- This link joins a rocking bar on a small robot's chest to a leg below it, and tips the leg.
- Datum: the lower pivot's axis, at the leg's front face; y points forward.
- Lower pivot: an M3 steel stud along y turns in the leg. The link must hold it rigidly. A thin nut on the stud, 1.8 mm high, locks it against the link's end, so there is room for the link from y 2.6 forward.
- Upper pivot: an M2.5 screw, parallel to the stud and 45.6 mm from it. The link turns there between two nuts, whose faces are at y 11.1 and 15.7.
- Motion: about ±39 degrees at the upper pivot, with slow reversals.
- Load: 17 N push or pull when the servo stalls.
- In plain view, indoors.
- Two a year.

The two pivots lie in different planes, so the link needs a step of about 11 mm. One bend in a tube gives that without a joint. I take brass tube, 4 mm with a 0.75 mm wall: its 2.5 mm bore is the tapping size for M3, so the stud screws into the end with no insert.

The short leg is 10.8 mm from the long leg's centreline to its end. With a 6 mm bend radius, 4.8 mm of it stays straight, enough for 4.5 mm of stud. At the threaded end 17 N x 10.8 mm is 184 N mm; over a section modulus of 4.3 mm³ that is 43 MPa, which brass stands.

The upper end has a 2.6 mm cross hole for the M2.5 screw, with 5.5 mm of tube beyond its centre. The 4 mm tube has 0.3 mm of play on each side between the nuts. Thread and cross hole must be parallel or the link binds, so both are made in one jig after bending.

The part in build123d (millimetres):

```python
"""Rod. Brass tube. The short leg, along z, is tapped for the stud; the cross hole, parallel to it, turns on the rocking bar's screw.
The origin is where the tube's two centrelines meet, at the brief's y 13.4; z points back toward the robot's leg. In BAR_Y and ROD_Y, y runs backward from the robot's middle."""

from math import hypot
from build123d import *

SHEET = 3
THICK_SHEET = 5
M3 = 3
WASHER = 0.5
M25_THIN_NUT = 1.6
TILT_Z, PIN_X, PIN_LIFT = 64.5, 40, 2
PIN_Z = TILT_Z + PIN_LIFT
ROD_FOOT_X, ROD_FOOT_Z = 60, 25.5
SERVO_W = 20
SERVO_PLAY = 0.4
HORN_TOP = 15
LEG_GAP = SERVO_W + SERVO_PLAY
LEG_Y = LEG_GAP / 2 + THICK_SHEET
HIP_PLAY = 0.6  # the robot leg's end play on its hip
HIP_SLEEVE_L = 2 * LEG_Y + HIP_PLAY
INNER_Y = HIP_SLEEVE_L / 2 + WASHER  # inner faces of the robot's trunk plates, between which the leg hangs
OUTER_Y = INNER_Y + SHEET
BAR_POCKET = 1.5
BAR_Y = -OUTER_Y - HORN_TOP + BAR_POCKET  # rear face
ROD_D, ROD_WALL, ROD_TAIL, ROD_HOLE = 4, 0.75, 5.5, 2.6
ROD_PLAY = 0.3  # each way at both ends; it takes up a stud that is 0.75 degrees out of square
ROD_BEND = 6
ROD_L = hypot(ROD_FOOT_X - PIN_X, PIN_Z - ROD_FOOT_Z)
ROD_Y = BAR_Y + M25_THIN_NUT + ROD_PLAY + ROD_D / 2
STUD_GRIP = 4.5
STUD_NUT = 1.8
STUD_NUT_Y = LEG_Y + ROD_PLAY + WASHER  # its nuts' inner faces
ROD_LEG = -STUD_NUT_Y - STUD_NUT - ROD_Y
ROD_TAP = STUD_GRIP + 0.8

with BuildPart() as rod:
    with BuildLine(Plane.XZ) as path:
        FilletPolyline((0, ROD_LEG), (0, 0), (ROD_L + ROD_TAIL, 0), radius=ROD_BEND)
    with BuildSketch(Plane.XY.offset(ROD_LEG)):
        Circle(ROD_D / 2)
        Circle(ROD_D / 2 - ROD_WALL, mode=Mode.SUBTRACT)
    sweep(path=path.line)
    with Locations((0, 0, ROD_LEG)):
        Hole(M3 / 2, ROD_TAP)
    with Locations((ROD_L, 0)):
        Hole(ROD_HOLE / 2)

result = rod.part
```
